Body of a hand pipette; it carries everything else. Datum: lower end, z = 0, on the plunger's axis; window in front, y backward.
- Barrel: M19 x 1, z 5 to 11.5, top face seated at 11.5.
- Calibration nut: M17 x 0.75, z 11.5 to 20.6. Its lock slides 2.4 behind the front wall from z 20.6, with a 4.2 x 2.4 knob showing; it clicks at z 28.6 and 31. An 11 x 7.5 seal at z 22.5 covers the knob.
- Counter: 16.3 skirt, z 23 to 30. Frame above it: 18.5 wide, y -8.8 to 19.4, resting at z 58.8, with two 2.2 screws at (±4.5, 15.8).
- Ejector rod: 2.5, at y 13.3; its ring stops at z 14.5.
- Ejector collar: 20.1 across with a rear lug to y 15.8, entering 2.2; on the lug a bayonet, 5 wide, grips the rod's lower end and reaches z 5.4.
- Window surround: 10.2 x 30, centred at z 43; its two legs, 11.3 across the barbs, snap in behind the front wall.
- Head: 22.1 across, at z 96.
- It hangs on the forefinger against a 30 N thumb push.
- 121 °C steam, ethanol; 30,000 a year.

The handle must locate a whole column of parts and survive steam, so it is one moulding in PP-GF30, with the frame's seat and the calibration thread in the same piece.

- **Inside:** the room starts at 9.15 mm radius above the counter's seat and widens upward by 0.5°, so the counter drops in from above and a long core pulls out the same way.
- **Threads:** M19 below M17 leaves a step at z 11.5, on which the barrel seats.
- **Frame supports:** two ribs in front and two bosses behind end at z 58.8. The bosses have 1.75 mm pilot holes, 7.5 deep.
- **Ejector:** a 1.5 mm web with a 3 mm hole guides the rod, and its underside is the stop. The shaped mouth is 2.5 deep and keeps the collar's lug from turning.
- **Front:** the surround drops into a recess with a ledge behind it. A slot lets a pin reach lock and nut, and two small openings catch the lock.
- **Hook:** it reaches about 43 mm behind the axis, so the finger carries the thumb's push without a tight grip.

The part in CadQuery (millimetres):

```python
"""Handle."""

import math

import cadquery as cq

draft = 0.5
lean = math.tan(math.radians(draft))
play = 0.1
handle_z, handle_h, mouth_h, slope = 176.5, 96, 2.5, 12
seam_z = handle_z + handle_h
slope_y = -3
body_rows = [(0, 11, 17.3), (24, 11.6, 20), (48, 11.8, 21), (72, 11.6, 21), (handle_h, 11.1, 20.5)]
grip_rows = [
    (-11.8, 2, 18.3, 2, 11.8, 11.8, 0, 0.3),
    (-12.4, 22, 21.2, 22, 12.4, 12.4, 0, 0.3),
    (-12.7, 45, 22.2, 45, 12.7, 12.7, 0, 0.3),
    (-12.5, 68, 22, 68, 12.5, 12.5, 0, 0.3),
    (-12.2, 86, 21.8, 82, 12.2, 12.2, 0, 0.3),
    (-11.8, 101, 22.2, 91, 11.9, 12, 0, 0.35),
    (5, 108, 25, 96.3, 11.2, 10, 0, 0.5),
    (22, 108, 29, 98.2, 10, 6.5, 0, 0.8),
    (32, 106, 32.5, 98.4, 9, 4.5, 0, 1),
    (41, 103.5, 36.8, 97, 8, 4.5, 0, 1),
    (46, 98, 39.5, 94.6, 6.6, 4.5, 0, 1),
    (47.5, 94, 40.6, 92.4, 4.6, 4.5, 0, 0.8),
    (48, 92.3, 41.5, 91.5, 2.5, 3, 0, 0.4),
    (48.5, 91.6, 44.5, 91.2, 1.5, 2, 0, 0),
]
grip_edge, hook_top = [(-4.8, 3.5), (-7.3, 48), (-6, handle_h)], [(36, 100.6), (43.4, 90)]
room_r, room_len, floor_z, web_z, wall, seat_r, well_y, well_r = 9.15, 10.2, 206.5, 192.5, 1.5, 8.25, 9.3, 7.8
deck_z = 235.3
deck_screws = [(4.5, 15.8), (-4.5, 15.8)]
pilot_hole = 1.75
pilot_h = 7.5
window_z = 219.5
window_w = 10.2
window_h = 30
window_r = 1.5
ledge_r = 10.4
pane_up = 1.3
pane_h = 24.4
label_z = 199
label_w = 11
label_h = 7.5
label_r = 11.4
lock_z = 197.1
lock_w = 4.2
lock_h = 2.4
lock_travel = 2.4
wing_w = 7
tail_w = 2.4
pip_h = 8
head_r = 11.05
barrel_d = 19
barrel_thread_z = 181.5
barrel_top_z = 188
calibrator_d = 17
post_r = 2.2
collar_r = 10.05
lug_y = 8.6
lug_r = 7.2
wire_hole = 3
wire_y = 13.3


def egg(y0, z0, y1, z1, half, nose, full0, full1):
    """Section of the handle; fullness 0 is elliptic, 1 nearly square."""
    front, back = cq.Vector(0, y0, z0), cq.Vector(0, y1, z1)
    widest = front + (back - front).normalized() * nose
    ends = []
    for x, end, full in ((-half, front, full0), (half, back, full1)):
        p, q = 0.67 + 0.25 * full, 0.44 + 0.55 * full
        poles = [(1, 0), (1, p), (q, 1.6 - p / 2), (-q, 1.6 - p / 2), (-1, p), (-1, 0)]
        ends.append(cq.Edge.makeBezier([widest + cq.Vector(x * a, 0, 0) + (end - widest) * b for a, b in poles]))
    return cq.Face.makeFromWires(cq.Wire.assembleEdges(ends))


def eased(rows):
    """Cuts the corners of a table of rows, so that a loft through it runs fair."""
    between = [[u + (v - u) * t for u, v in zip(a, b)] for a, b in zip(rows, rows[1:]) for t in (0.25, 0.75)]
    return [rows[0], *between, rows[-1]]


def loft(sections):
    return cq.Workplane(obj=cq.Solid.makeLoft([section.outerWire() for section in sections]))


def cylinder(radius, height, x=0, y=0, z=0):
    """Upright cylinder standing on the given point."""
    return cq.Workplane("XY", origin=(x, y, z)).circle(radius).extrude(height)


def outside_of(radius, patch):
    """What a patch on the front covers of a shell from radius outward."""
    return patch.cut(cylinder(radius, 400, z=-200))


def grip_side():
    """The grip's front edge and the top of the hook, seen from the side."""
    rise = (math.cos(math.radians(slope)), math.sin(math.radians(slope)))
    edge = cq.Edge.makeSpline([cq.Vector(0, y, z) for y, z in grip_edge])
    bottom, corner_r = grip_edge[0][1], 4
    # where the round of the lower corner touches the front edge
    low, high = 0, 0.2
    for _ in range(40):
        t = (low + high) / 2
        touch, along = edge.positionAt(t), edge.tangentAt(t)
        centre = touch + cq.Vector(0, along.z, -along.y) * corner_r
        if centre.z < bottom + corner_r:
            low = t
        else:
            high = t
    return (
        cq.Workplane("YZ")
        .spline([(touch.y, touch.z), *grip_edge[1:]])
        .lineTo(slope_y, handle_h)
        .lineTo(slope_y + 25 * rise[0], handle_h + 25 * rise[1])
        .spline(hook_top, tangents=[rise, (0.05, -1)], includeCurrent=True)
        .lineTo(hook_top[-1][0], bottom)
        .lineTo(centre.y, bottom)
        .tangentArcPoint((touch.y, touch.z), relative=False)
        .close()
        .extrude(20, both=True)
    )


def handle_inside():
    """The room for counter and frame, and the well in which the ejector rod runs down."""
    floor, web, sill = floor_z - handle_z, web_z - handle_z, lock_z - handle_z
    well = (
        cq.Workplane("XY", origin=(0, well_y, web))
        .circle(well_r)
        .workplane(offset=floor - web)
        .center(0, room_len - well_y)
        .circle(room_r - 0.2)
        .loft()
        .cut(cq.Workplane(obj=cq.Solid.makeCone(9.9, 9.7, floor - web, cq.Vector(0, 0, web))))
    )
    room_w = 2 * (room_r + (seam_z + 10 - floor_z) * lean)
    room = (
        cq.Workplane("XY", origin=(0, room_len / 2, seam_z + 10 - handle_z))
        .slot2D(room_len + room_w, room_w, 90)
        .extrude(floor_z - seam_z - 10, taper=draft)
    )
    # seat of the counter base
    seat = cq.Workplane(
        obj=cq.Solid.makeCone(seat_r, seat_r + (floor - sill) * lean, floor - sill, cq.Vector(0, 0, sill))
    )
    # track of the calibration lock
    track = (
        cq.Workplane("XY", origin=(0, 0, floor))
        .placeSketch(
            cq.Sketch().circle(room_r).push([(0, -room_r)]).rect(wing_w + 4 * play, 2 * room_r, mode="i").reset()
        )
        .extrude(sill - floor, taper=draft)
    )
    # ribs under the frame's front
    ribs = (
        cq.Workplane("XY", origin=(0, 0, floor))
        .polarArray(seat_r + 1.6, -152, 124, 2)
        .rect(3, 4.2)
        .extrude(deck_z - floor_z, taper=draft)
    )
    # bosses for its screws
    boss_d = 2 * (post_r + (deck_z - web_z) * lean)
    boss_x = deck_screws[0][0] + 1.5 * math.cos(math.radians(50))
    boss_y = deck_screws[0][1] + 1.5 * math.sin(math.radians(50))
    bosses = (
        cq.Workplane("XY", origin=(boss_x, boss_y, web))
        .slot2D(3 + boss_d, boss_d, 50)
        .extrude(deck_z - web_z, taper=draft)
        .mirror("YZ", (0, 0, 0), union=True)
    )
    return well.union(room).union(seat).union(track).cut(ribs).cut(bosses)


web, sill = web_z - handle_z, lock_z - handle_z

grip = loft([egg(*row) for row in eased(eased(grip_rows))]).intersect(grip_side())
skin = [edge for face in grip.faces("%BSPLINE").vals() for edge in face.Edges()]
rims = [rim for rim in skin if sum(rim.isSame(edge) for edge in skin) == 1]
grip = grip.newObject(rims).fillet(0.6)

opening = (
    cq.Workplane("XZ", origin=(0, 0, window_z - handle_z))
    .rect(window_w + 2 * play, window_h + 2 * play)
    .extrude(13)
    .edges("|Y")
    .fillet(window_r + play)
    .union(  # pry notch
        cq.Workplane("XZ", origin=(0, 0, window_z - handle_z - window_h / 2)).ellipse(1.3, 0.7).extrude(13)
    )
)
recess = (
    cq.Workplane("XZ", origin=(0, 0, label_z - handle_z))
    .ellipse(label_w / 2 + 0.2, label_h / 2 + 0.2)
    .extrude(13)
)

handle = (
    loft([egg(-r, z, back, z, r, r, 0, 0.3) for z, r, back in body_rows])
    .faces("<Z")
    .edges()
    .fillet(0.4)
    .union(grip)
    .cut(handle_inside())
)
# seat of the head
handle = handle.cut(cylinder(head_r + 0.15, 10, z=handle_h))
# mouth for the ejector collar and its lug
handle = handle.cut(cylinder(collar_r + 0.15, mouth_h).union(cylinder(lug_r + 0.2, mouth_h, y=lug_y)))
# pocket for the collar's bayonet and the stop ring
pocket = (
    cq.Sketch()
    .push([(0, lug_y)])
    .circle(lug_r + 0.2)
    .reset()
    .circle(barrel_d / 2 + 1.1, mode="s")
    .rect(40, barrel_d, mode="s")
)
handle = handle.cut(cq.Workplane("XY").placeSketch(pocket).extrude(web - wall, taper=draft))
# M19 x 1 for the barrel, M17 x 0.75 for the calibration nut, holes for the ejector rod and the screws
handle = (
    handle.cut(cylinder(barrel_d / 2, barrel_top_z - handle_z))
    .cut(cylinder(barrel_d / 2 + play, barrel_thread_z - handle_z))
    .cut(cylinder(calibrator_d / 2, sill))
    .cut(cylinder(wire_hole / 2, web, y=wire_y))
)
for x, y in deck_screws:
    handle = handle.cut(cylinder(pilot_hole / 2, pilot_h, x, y, deck_z - pilot_h - handle_z))
# Window and seal; under them the calibration lock's slot and its two detent holes
handle = handle.cut(outside_of(ledge_r, opening)).cut(outside_of(label_r, recess))
pane = (
    cq.Workplane("XZ", origin=(0, -6, window_z + pane_up - handle_z))
    .rect(window_w + 2 * play, pane_h - 1)
    .extrude(7)
)
slot_h = lock_h + lock_travel + 0.9
lock_slot = (
    cq.Workplane("XZ", origin=(0, -6, sill + lock_h + lock_travel - slot_h / 2))
    .rect(lock_w + 2 * play, slot_h)
    .extrude(7)
    .edges("|Y")
    .fillet(0.8)
)
detents = (
    cq.Workplane("XZ", origin=(0, -6, 0))
    .pushPoints([(0, sill + pip_h), (0, sill + pip_h + lock_travel)])
    .rect(tail_w + 4 * play, 1)
    .extrude(7)
)
handle = handle.cut(pane).cut(lock_slot).cut(detents)

result = handle
```
